Hinged clamp at the right end of a small oven that shrinks sleeves on optical fibre at 200 °C; 3,000 a year. Datum: fibre groove's floor; x outwards from the oven's middle, y back, z up.

- Housing: top z 7, front y -9.8, end face x 54. Groove y -2.8 to 2.
- Hinge pin 2 mm at y 7.9, z 5, reaching x 57.4. Housing lugs, up to z 7.4, at x 41.3 to 45.3 and 50 to 54.
- Rubber pad 12 x 3 x 1 mm, glued on, presses the fibre onto the floor around x 46.5.
- Housing magnet 4 x 2 mm at x 45.5, y -6.3, flush with the top; an equal one goes in the clamp.
- Oven lid ends at x 36.7. Its tab, to x 38.5, y -9.7 to -7.9, z 7 to 8.5, must be held down by the clamp and lift it on opening.
- Opening should raise the fibre out of its groove.
- Neighbouring cover ends at y -16.

Beside a 200 °C trough I choose PPS-GF40, injection-moulded, which stays stiff when hot. The clamp spans x 37 to 57.4 and turns on two eyes, one inside the first lug and one beyond the housing's end, with 2.2 mm holes for easy running.

A foot reaches down into the groove and carries the rubber pad. The magnet sits near the front, 14.2 mm from the pin against the pad's 7.9 mm, so the pad gets 1.8 times the magnet's pull. A notch over the lid's tab lets the clamp hold the lid shut, and lets the lid lift the clamp.

The outer eye has a tail that hangs behind the fibre, just outside the housing. As the clamp opens by 94°, the tail swings forward under the fibre and lifts it above the housing's top, so nobody has to reach into the hot oven. A raised lip at the front takes the finger.

The part in FreeCAD (millimetres):

```python
"""Right clamp, closed. The datum on the groove's floor lies at x 0, y 115.3, z 114.5 here; the axes run the same way."""

import math

import FreeCAD as App
import Part
from FreeCAD import Vector

DRAFT = 1
RUN = 0.2
OVEN_X, OVEN_Y, OVEN_TOP, TROUGH_Y, BED_Z = 54, (105.5, 121), 121.5, 115.3, 114.5
OVEN_PIN = (123.2, 119.5)
CLAMP_X = (37, 57.4)
CLAMP_MAGNET = (45.5, 109)


def poly(points, x0, x1):
    """Polygon with corners rounded to each point's third number."""
    wire = Part.makePolygon([Vector(x0, p[0], p[1]) for p in points + points[:1]])
    solid = Part.Face(wire).extrude(Vector(x1 - x0, 0, 0))
    for y, z, r in [p for p in points if len(p) > 2]:
        corner = [
            e for e in solid.Edges
            if all(math.hypot(v.Y - y, v.Z - z) < 1e-5 for v in e.Vertexes)
        ]
        solid = solid.makeFillet(r, corner)
    return solid


def drafted_block(top_centre, length, width, depth, angle):
    """Block hanging from the centre of its top face, narrowing downwards on all four sides."""
    inset = depth * math.tan(math.radians(angle))
    x, y = length / 2, width / 2
    block = Part.makeWedge(
        -x + inset, -depth, -y + inset, -y, -x,
        x - inset, 0, y - inset, y, x,
    )
    block.rotate(Vector(0, 0, 0), Vector(1, 0, 0), 90)
    block.translate(top_centre)
    return block


CLAMP_PAD = (12, 3, 1)


def oven_knuckle(x0, x1, top):
    py, pz = OVEN_PIN
    profile = [(py - 2, pz - 2.1, 1.9), (py + 2.1, pz - 2.1, 1.9), (py + 2.3, top), (py - 2.2, top)]
    eye = poly(profile, x0, x1)
    drafted = drafted_block(Vector((x0 + x1) / 2, 120, top), x1 - x0, 20, top - 110, 0.6)
    return eye.common(drafted)


def make_right_clamp():
    (x0, x1), (py, pz) = CLAMP_X, OVEN_PIN
    outline = [(py + 2.5, 122.2), (py + 2.4, 124), (117, 125.6), (108, 124.8, 3), (104.6, 129.7), (102.6, 129.7), (102.5, 126.5), (105.2, 124.3, 2), (105.4, OVEN_TOP + 0.2), (119.5, OVEN_TOP + 0.2), (120, 122.2)]
    tail = [(py + 2.5, 122.2), (py - 2.6, 122.2), (py - 2.6, 115), (py - 4.4, 113, 1), (py - 4.2, 108.5, 1), (py + 1.6, 108.5, 1)]

    body = poly(outline, x0, x1)
    corner = Part.Face(Part.makePolygon([
        Vector(x0, 110, 125.8),
        Vector(x0 + 6, 110, 129.7),
        Vector(x0, 110, 129.7),
        Vector(x0, 110, 125.8),
    ])).extrude(Vector(0, -10, 0))
    body = body.cut(corner).fuse(oven_knuckle(x0, x0 + 3.9, 122.5))

    tail_draft = drafted_block(Vector(x1 - 1, 120, 122.5), 4, 20, 122.5 - 108, 0.6)
    body = body.fuse(poly(tail, OVEN_X, x1).common(tail_draft))

    pad = drafted_block(
        Vector((40 + 53) / 2, TROUGH_Y, OVEN_TOP + 0.2),
        53 - 40,
        2 * 1.6,
        OVEN_TOP + 0.2 - BED_Z - CLAMP_PAD[2],
        DRAFT,
    )
    notch = Part.makeBox(3, OVEN_Y[0] + 2.3 - 104, 1.8, Vector(x0 - 1, 104, OVEN_TOP))
    magnet = Part.makeCylinder(4.05 / 2, 2.2, Vector(*CLAMP_MAGNET, OVEN_TOP))
    pin = Part.makeCylinder((2 + RUN) / 2, 60, Vector(0, py, pz), Vector(1, 0, 0))
    return body.fuse(pad).cut(notch).cut(magnet).cut(pin).removeSplitter()


result = make_right_clamp()
Part.show(result)
```
